Please design the pull for the staff door of a medical robot. The door opens with less than 20 N, but someone will yank it while it is locked: take 200 N outward at the middle.

It stands upright at the door's free edge. The door is 3 mm aluminium with two ears, each 11 mm high, which carry M4 screws from behind. The screws are 107 mm apart, one above the other; call the line through them the datum. The ears end 8.5 mm beyond it on the free side. Between the ears, the door's edge lies 4 mm short of it.

A fixed mast stands 71 mm from the datum on the free side, and fingers have to come in from there. Rain, sun and disinfectant. We build 50 doors a year.

At fifty a year a bar of 6061-T6 and a milling machine are enough. The blank is 17 × 28 × 118 mm, milled first from the feet and then from the grip.

Each foot is 17 × 11 mm, which just covers its ear. An M4 thread 9 mm deep takes the screw from behind, so nothing shows and nothing can be undone from outside.

The grip is a slim bar, 6 wide and 10 deep, set to the door's side of the screw line. Fingers coming from the mast side then find open space first. Behind the bar are 18 mm: enough for fingertips, tight for thick gloves.

One M4 screw in a 3 mm ear hardly keeps a foot from tipping, so the bar counts as free to turn at the screws. With 200 N in the middle of these 107 mm it sees 200 × 107 / 4 = 5.35 Nm. Its 96 mm³ make that 56 MPa, less than a quarter of the yield strength.

Seen from the front, the corners between grip and feet are R3.2, the cutter's own radius.

A yank would press square edges into the fingers, so the bar's four long ones are rounded to R1. On the front the cutter runs on round the feet; behind the bar it stops 4 mm short of them. The rounding takes 4% off the 100 mm³ of a square-edged bar, which it can spare. All other outer edges are drawn square, and are broken by 0.3 mm with a file before painting.

The model, in FreeCAD:

```python
"""Handle. It stands on z = 0, the bar along y. Outer edges drawn square are broken by 0.3 with a file."""

import FreeCAD as App
import Part
from FreeCAD import Vector

SIDES = (-1, 1)
HANDLE_Z = 569
HANDLE_L = 118
HANDLE_W = 17
HANDLE_FOOT = 11
HANDLE_BAR = 6
HANDLE_OUT, HANDLE_GRIP = 28, 10
HANDLE_ROUND, HANDLE_RUNOUT = 1, 4  # the edges' radius; behind the bar the rounding cutter stops short of the feet
HANDLE_ZS = [HANDLE_Z + s * (HANDLE_L - HANDLE_FOOT) / 2 for s in SIDES]


def block(xs, ys, zs):
    return Part.makeBox(*[b - a for a, b in (xs, ys, zs)], Vector(xs[0], ys[0], zs[0]))


def holes(d, places, z0, z1):
    return [Part.makeCylinder(d / 2, z1 - z0, Vector(x, y, z0)) for x, y in places]


def around(middle, size):
    return (middle - size / 2, middle + size / 2)


HANDLE_HOLES, HANDLE_TAP = [(0, z - HANDLE_Z) for z in HANDLE_ZS], 9


def grip_relief():
    x0 = HANDLE_BAR - HANDLE_W / 2
    relief = block((x0, x0 + HANDLE_W), around(0, HANDLE_L - 2 * HANDLE_FOOT), (0, HANDLE_OUT))
    return relief.makeFillet(3.2, [e for e in relief.Edges if e.BoundBox.ZLength > 1])  # the cutter's radius


def back_edges():
    """What the rounding cutter takes off the bar's two edges behind."""
    r, z, (x0, x1) = HANDLE_ROUND, HANDLE_OUT - HANDLE_GRIP, (-HANDLE_W / 2, HANDLE_BAR - HANDLE_W / 2)
    length = HANDLE_L - 2 * (HANDLE_FOOT + HANDLE_RUNOUT)
    cutters = []
    for x, middle in ((x0, x0 + r), (x1, x1 - r)):
        bar = Part.makeCylinder(r, length, Vector(middle, -length / 2, z + r), Vector(0, 1, 0))
        cutters.append(block(around(x, 2 * r), around(0, length), around(z, 2 * r)).cut(bar))
    return cutters


gap = around(0, HANDLE_L - 2 * HANDLE_FOOT)
handle = block(around(0, HANDLE_W), around(0, HANDLE_L), (0, HANDLE_OUT))
handle = handle.cut(block((-HANDLE_W, HANDLE_W), gap, (0, HANDLE_OUT - HANDLE_GRIP)))
handle = handle.cut(grip_relief()).removeSplitter()
handle = handle.makeFillet(HANDLE_ROUND, [e for e in handle.Edges if e.CenterOfMass.z > HANDLE_OUT - 0.01])
for cutter in back_edges():
    handle = handle.cut(cutter)
for hole in holes(4, HANDLE_HOLES, 0, HANDLE_TAP) + holes(3.3, HANDLE_HOLES, 0, HANDLE_TAP + 3):
    handle = handle.cut(hole)

result = handle.removeSplitter()
Part.show(result)
```
